- Two of these, side by side, form the lever by which an actuator raises a scrubber's squeegee arm.
- Datum: the arm's hinge axis.
- Arm: steel plate, top face 3 mm above the datum, flat from 12 to 122 mm behind it, then bent down.
- Actuator pin: 12 mm, 112 mm behind and 42 mm above. The actuator's eye is 18 mm wide and sits between the pair; the clips on the pin are 29.4 mm apart.
- Pull: forward and almost level, 800 N at stall for the pair.
- With the arm raised by 12°, a spring passes 97 mm above the datum.
- Wet underside of the machine.
- 800 a year.

The pull is level and acts 39 mm above the arm, so each horn is a small upright bracket that wants a long foot in the direction of the pull. I cut it by laser from 5 mm S235 and weld it to the arm. Set 12 mm either side of the middle, the pair leaves 0.5 mm beside the eye and fits inside the clips.

The foot is 50 mm long. It starts at 122 mm, where the flat ends, because a weld on the bend would fit badly, and it runs forward under the pull. Each horn takes 400 N × 39 mm = 15.6 N m on 2,083 mm³, or 7.5 MPa, so the weld has ample length.

The top narrows to a rounded head with about 7 mm of steel or more round the pin. Raised, it stays about 19 mm below the spring. The holes are reamed to 12 mm in line, so the pin does not bind.

The part in CadQuery (millimetres):

```python
"""Arm horn. The origin lies 150 mm below the arm's hinge axis; X points forward and Z up."""

import cadquery as cq

PLATE_T = 6
PIN_D = 12
ARM_HINGE = (0, 0, 150)
HORN_EYE = (-112, 0, 192)

ARM_TOP = ARM_HINGE[2] + PLATE_T / 2
outline = [(-122, ARM_TOP), (-72, ARM_TOP), (-103, 205), (-126, 205)]
thickness = 5

horn = (
    cq.Workplane("XZ")
    .polyline(outline)
    .close()
    .extrude(thickness / 2, both=True)
    .edges("|Y")
    .edges(">Z")
    .fillet(11)
)
eye = cq.Workplane("XZ", origin=HORN_EYE).circle(PIN_D / 2).extrude(thickness, both=True)

result = horn.cut(eye)
```
